- Stiffens a mower deck where the engine stands on it.
- Datum: the engine's vertical crankshaft.
- Below: the deck's 4 mm mild steel sheet, with a 60 mm hole on the axis and four 9 mm holes in line with the engine's threads.
- Above: the engine's flat foot, 260 across the machine by 250 along it, corners rounded 40. Four M8 threads, 24 deep, at ±110 across and ±95 along, take bolts from below.
- The crankshaft, 35 mm thick here, passes through.
- Load: a 33 kg engine, with 7 kg of cutter and pulley on its shaft, in 3 g jolts, about 1.2 kN, plus 30 N m of shaft torque and steady vibration.
- Wet clippings collect round it.
- 300 a year.

A 4 mm sheet alone would flex under a shaking engine. I double it with a 5 mm plate of the same S235, laser cut and welded on top. Even if the two only lay on each other, their stiffness would be (4³ + 5³) / 4³, or three times the sheet's.

The plate is 280 × 260 mm with 30 mm corners. It shows 10 mm beyond the engine's foot at the sides and 5 mm at front and rear, so the load spreads past the foot's edge.

The 60 mm centre hole matches the deck's and leaves 12.5 mm round the shaft. The four bolt holes are 9 mm, which allows for the plate moving slightly as it is welded. Through 9 mm of steel, an M8 × 25 bolt with a 2.5 mm lock washer still has 13.5 mm of thread in the engine.

The part in FreeCAD (millimetres):

```python
"""Engine seat."""

import FreeCAD as App
import Part
from FreeCAD import Vector

SIDES = (1, -1)  # left, right
SEAT_T = 5
SEAT_SIZE = (280, 260)
ENGINE_BOLTS = (220, 190)
CLEAR = {3: 3.4, 4: 4.5, 5: 5.5, 6: 6.6, 8: 9, 10: 11, 12: 13, 16: 17.5}
ENGINE_HOLES = [(sx * ENGINE_BOLTS[0] / 2, sy * ENGINE_BOLTS[1] / 2) for sx in SIDES for sy in SIDES]

seat = Part.makeBox(SEAT_SIZE[0], SEAT_SIZE[1], SEAT_T, Vector(-SEAT_SIZE[0] / 2, -SEAT_SIZE[1] / 2, 0))
corners = [e for e in seat.Edges if e.BoundBox.ZLength > SEAT_T / 2]
seat = seat.makeFillet(30, corners)

holes = [Part.makeCylinder(30, SEAT_T + 2, Vector(0, 0, -1))]
for x, y in ENGINE_HOLES:
    holes.append(Part.makeCylinder(CLEAR[8] / 2, SEAT_T + 2, Vector(x, y, -1)))
seat = seat.cut(holes)

result = seat
Part.show(result)
```
